We need a cross-beam that ties the two posts of a moving router gantry together behind the carriage. Datum: the machine's centre line, the bench, and the plane of the posts' rear faces; all in mm.

The posts are 30 wide, centred at x ±153, and rise to z 386. Each has a vertical 8 mm slot in its rear face, open at the top, for M6 nuts. Once the X motor is on, two of its screws cross the slot at x 153, at z 282 and 330. Nothing may stand ahead of that rear plane, since the carriage runs close by.

A cable chain, 24 wide, lies along the beam's upper edge at z 266. Two of its links are held there by M4 screws at x 107 and 147, 7.5 behind the plane; their position along x should stay adjustable.

The cutter pushes the gantry sideways with 50 N, taken at z 306, while the posts' feet are held at z 30. We build 500 a year.

An adjustable chain fixing suggests a slot along the top edge, so the beam is a 15 x 60 slotted extrusion in 6063-T6. It is sawn to 336 mm, flush with the posts' outer faces, then drilled and anodised.

With its top at z 266 it reaches down to z 206. Two 6.6 mm holes at each end, 30 mm apart, line up with the post's slot. The screws and nuts can be started first, and the beam then slides down from the top, before the X motor's screws go in.

The 60 mm depth is there against racking. 50 N × 276 mm = 13.8 N m. The push lies above the beam, so the beam's joints take more of this than the feet. At worst the feet turn freely and the beam's two joints take it all, 6.9 N m each. Over 30 mm that is 230 N a screw. Friction at 2.5 kN of preload holds about 375 N.

The edge slot's 6.6 mm mouth has 2 mm lips, which hold the chain's M4 slot nuts.

CAD program (CadQuery, mm):

```python
"""Tie beam. z = 0 is its lower edge, 206 above the bench; y = 0 is the plane of the posts' rear faces, and +y points away from them."""

import cadquery as cq

CLEAR = {2: 2.4, 2.5: 2.9, 3: 3.4, 4: 4.5, 5: 5.5, 6: 6.6}  # clearance holes
SLOT_PITCH = 30
FLAT_T = 15
FLAT_SLOT = [(4, 0), (4, 2), (10, 2), (10, 3.6), (2.6, 11)]
FLAT_END_SLOT = [(4, 0), (4, 2), (5.5, 2), (5.5, 8.1), (2.6, 11)]
FLAT_PORT, FLAT_WALL = 5, 2
EDGE_SLOT = [(3.3, 0), (3.3, 2), (5.3, 2), (5.3, 7.5)]
POST_T = 30
BEAM_H = 60
POST_X = 138
TIE_L = 2 * (POST_X + POST_T)
SIDES = (-1, 1)


def slot(origin, inward, half, other=None):
    """A T-slot's outline, from its mouth at origin."""
    (x, y), (ix, iy) = origin, inward
    points = [(half[0][0], -1), *half[1:], *[(-u, d) for u, d in [(half[0][0], -1), *(other or half)[1:]][::-1]]]
    return [(x + u * iy + d * ix, y - u * ix + d * iy) for u, d in points]


def flat_bar(width, length):
    """A length of the 15 mm series along x, its show face on y = 0: slots on both faces in turn."""
    count = round(width / SLOT_PITCH)
    bar = cq.Workplane("YZ").rect(FLAT_T, width, centered=False).extrude(length / 2, both=True)

    slots = [slot((FLAT_T / 2, width), (0, -1), EDGE_SLOT)]
    for k in range(count):
        low, high = (FLAT_END_SLOT if k == 0 else FLAT_SLOT), (FLAT_END_SLOT if k == count - 1 else FLAT_SLOT)
        slots.append(slot((0, (k + 0.5) * SLOT_PITCH), (1, 0), low, high))
    for k in range(1, count):
        slots.append(slot((FLAT_T, k * SLOT_PITCH), (-1, 0), FLAT_SLOT))
    for points in slots:
        bar = bar.cut(cq.Workplane("YZ").polyline(points).close().extrude(length / 2, both=True))

    ports = (
        cq.Workplane("YZ")
        .pushPoints([(FLAT_WALL + FLAT_PORT / 2, k * SLOT_PITCH) for k in range(1, count)])
        .circle(FLAT_PORT / 2)
        .extrude(length / 2, both=True)
    )
    # One edge slotted, the other closed.
    cavity = (
        cq.Workplane("YZ")
        .moveTo(FLAT_WALL, FLAT_WALL)
        .rect(FLAT_T - 2 * FLAT_WALL, EDGE_SLOT[-1][1] - FLAT_WALL, centered=False)
        .extrude(length / 2, both=True)
    )
    # centre line for marking out
    centre_line = cq.Workplane("YZ").moveTo(0, width / 2).circle(0.35).extrude(length / 2, both=True)
    return bar.cut(ports).cut(cavity).cut(centre_line)


TIE_HOLES = [(s * (POST_X + POST_T / 2), (k + 0.5) * SLOT_PITCH) for s in SIDES for k in range(2)]

holes = cq.Workplane("XZ").pushPoints(TIE_HOLES).circle(CLEAR[6] / 2).extrude(-FLAT_T)

result = flat_bar(BEAM_H, TIE_L).cut(holes)
```
